At the front of a small air cylinder, one piece guides the rod and ends the piston's stroke. Measure from the housing's step, forward positive.

- Rod: 5.95 mm, ground stainless steel, 10 mm stroke, 3 million strokes on one greasing.
- Housing: 12 mm bore behind the step, flared to 12.7 mm over its last 0.6 mm, 13 mm seat ahead of it. A snap ring's rear face lies at +1.7 mm.
- The piston's hub, 8 mm across, must be stopped at −7.5 mm.
- A return spring, 8.4 mm inside and 9.6 mm outside, pushes forward at the step with up to 9 N.
- Side load from the rod: up to 115 N, near the front edge.
- Stop load: 113 N in the proof test; in use, a blow of about 0.01 J.

The piece goes in from the front and has to come out again for a seal change. Yearly need: 6,000.

The rod's side load and the single greasing call for a bearing metal, and the stop must be solid. Phosphor bronze does both in one turned piece, so no separate bush or stop tube is needed.

The 6 mm bore runs the full 9.2 mm of length. Chamfers of 0.3 mm at both ends keep its edges off the rod. The flange, 12.96 mm across and 1.7 mm thick, centres the piece in the 13 mm seat and fills the space between step and snap ring. The spring bears on its rear face.

Behind it an 8 mm sleeve reaches back 7.5 mm to meet the piston's hub, and passes inside the spring with 0.2 mm all round. Between the chamfers its end has 8.8 mm² of contact, so the stop load gives 113 / 8.8 = 13 MPa. Bore, sleeve and flange are cut in one chucking, which keeps the rod concentric with the housing.

The model, in OpenSCAD:

```openscad
// Collar, built with Z forward from the sleeve's rear end; the housing's step, the brief's datum, is at z = 7.5.
//
// A size that ends in _AT is measured forward from the housing's rear face, with the piston fully back.

$fn = 96;

LEAD_IN = 0.3;
STROKE = 10;
FLOOR_AT = 1.5;
SEAT_D = 13;  // the collar's step
SEAT_AT = 30.5;
RING_AT = 32.2;
PISTON_L = 11.5;
HUB_D = 8;
ROD_BORE = 6;
COLLAR_FLANGE_D = SEAT_D - 0.04;  // centres the collar in its bored seat
ROD_SHOULDER_AT = FLOOR_AT + PISTON_L;
COLLAR_AT = ROD_SHOULDER_AT + STROKE;
COLLAR_L = RING_AT - COLLAR_AT;
COLLAR_SLEEVE_L = SEAT_AT - COLLAR_AT;

sleeve = HUB_D / 2;
flange = COLLAR_FLANGE_D / 2;
hole = ROD_BORE / 2;

// The outside (radius, z): stop sleeve, and flange between the step and the snap ring.
collar_outline = [
    [sleeve - LEAD_IN, 0],
    [sleeve, LEAD_IN],
    [sleeve, COLLAR_SLEEVE_L],
    [flange, COLLAR_SLEEVE_L],
    [flange, COLLAR_L]
];

module collar() {
    rotate_extrude()
        polygon(concat(collar_outline, [
            [hole + LEAD_IN, COLLAR_L],
            [hole, COLLAR_L - LEAD_IN],
            [hole, LEAD_IN],
            [hole + LEAD_IN, 0]
        ]));
}

collar();
```
